One washer has to serve two shaft ends in a palletizing robot, each with a central M12 thread and an M12 × 25 screw. On a motor shaft of 38 mm it keeps a spur pinion in place, whose bore is chamfered to 39.6 mm and whose end stands 2 mm proud of the shaft; on a 40 mm trunnion it holds the inner ring of a spherical plain bearing, which stands 1 mm proud, has a flat face out to 45 mm, and lies inside a 62 mm bore that tilts slightly about it. Neither place brings steady thrust, one runs in oil and the other in dusty air, and 240 are needed a year.

The washer must press on the pinion or the ring and never on the shaft, so its outside diameter has to pass 45 mm and stay well inside 62. At 50 mm it covers the ring's whole face, overlaps the pinion's chamfered bore by about 4 mm all round, and leaves 6 mm to the tilting bore.

It is 6 mm thick. From a 25 mm screw that leaves 17 mm of thread in the motor shaft and 18 in the trunnion, about one and a half diameters. The hole is 13.5 mm, a plain clearance for M12, since nothing here needs centring.

At this thickness the washer can't bear the screw's full torque. It bridges the pinion's 39.6 mm bore under a screw head of 18, and in C45 that yields at 305 MPa it dishes at 2π × 305 × 6²/4 × 18.25 / 10.8, about 29 kN. A 12.9 screw at its full 140 N m pulls some 70 kN and would bend it down toward the shaft. Both screws must therefore be tightened to 25 N m only, about 12 kN, and set in thread lock; with no steady thrust to hold, that is enough.

I turn it from C45 bar and chamfer the edges in the same holding. Zinc plating covers the exposed place and does no harm in the other. One size for both ends means one set-up and one item in the store.

CAD program (build123d, mm):

```python
"""End washer."""

from build123d import *

LEAD = 0.8  # chamfer of the washer's edges
CLEAR = {3: 3.4, 4: 4.5, 5: 5.5, 6: 6.6, 8: 9, 10: 11, 12: 13.5, 16: 17.5, 20: 22, 24: 25}


def turned(outside, bore=(), sharp=()):
    """The half section of a turned piece from steps (diameter, from, to), with its edges chamfered."""
    points = [(d / 2, z) for d, *ends in outside for z in ends]
    points += [(d / 2, z) for d, *ends in reversed(bore) for z in reversed(ends)] or [(0, outside[-1][2]), (0, outside[0][1])]
    points = [Vector(*p) for k, p in enumerate(points) if p != points[k - 1]]
    corners = []
    for before, p, after in zip(points[-1:] + points, points, points[1:] + points[:1]):
        a, b = p - before, after - p
        size = min(LEAD * (p.Y not in sharp), a.length / 3, b.length / 3)
        corners += [p - a.normalized() * size, p + b.normalized() * size] if p.X and a.normalized().cross(b.normalized()).Z > 0.99 and size > 0.25 else [p]
    return Face(Wire.make_polygon([(p.X, 0, p.Y) for p in corners]))


with BuildPart() as part:
    revolve(turned([(50, 0, 6)], [(CLEAR[12], 0, 6)]), Axis.Z)

result = part.part
```
